If someone pulls the mains cord of a waffle stick maker, the terminals must feel nothing: the cord has to hold against 60 N. This part presses the round PVC cord, 6.8 mm across, on a rib in the housing. Take the datum midway between two screw bosses, 16 mm apart, in the plane of their faces. The cord runs between the bosses at right angles to the line joining them, and the rib, 1.6 mm wide, crosses it 5 mm beyond the datum plane. The screws have 2.9 mm threads and heads 2.4 mm high, and a cover lies 5.5 mm from the boss faces on the other side. It sits beside mains terminals. The appliance sells 100,000 a year and has one of these.

Pulled down on its bosses, a flat bar leaves 5 mm for a 6.8 mm cord, which squeezes it by 1.8 mm. The bosses set that squeeze, so the fitter can't crush the cord by overtightening.

Squeeze alone might let smooth PVC slip. I add two teeth, 0.8 mm high, 2.6 mm to either side of the rib's line. The cord is pushed one way by the rib and the other way by the teeth, so it has to bend as it is pulled. Whether this holds 60 N is to be tested.

The bar is 24 x 8 mm with round ends and 2.8 mm thick. With the 2.4 mm screw heads that makes 5.2 mm, just under the 5.5 mm to the cover.

The material is flame-retardant PA6, tough enough for the bending between the screws and safe beside live terminals. The mould parts at the toothed face.

CAD program (CadQuery, mm):

```python
"""Cord clamp. The brief's datum is at (0, 76, -44.5); the cord runs along Y, and the rib is on the +Z side."""

import cadquery as cq

DRAFT = 2
CLAMP_SCREWS = [(-8, 76), (8, 76)]
CLAMP_Z = -44.5
SIDES = (-1, 1)

x, y = CLAMP_SCREWS[1]
plane = cq.Workplane("XY", origin=(0, 0, CLAMP_Z))

clamp = plane.center(0, y).slot2D(2 * x + 8, 8).extrude(-2.8, taper=DRAFT)
teeth = plane.pushPoints([(0, y + s * 2.6) for s in SIDES]).rect(8, 1.2).extrude(0.8, taper=15)
screw_holes = plane.pushPoints(CLAMP_SCREWS).circle(3.3 / 2).extrude(-3, taper=1)

result = clamp.union(teeth).cut(screw_holes)
```
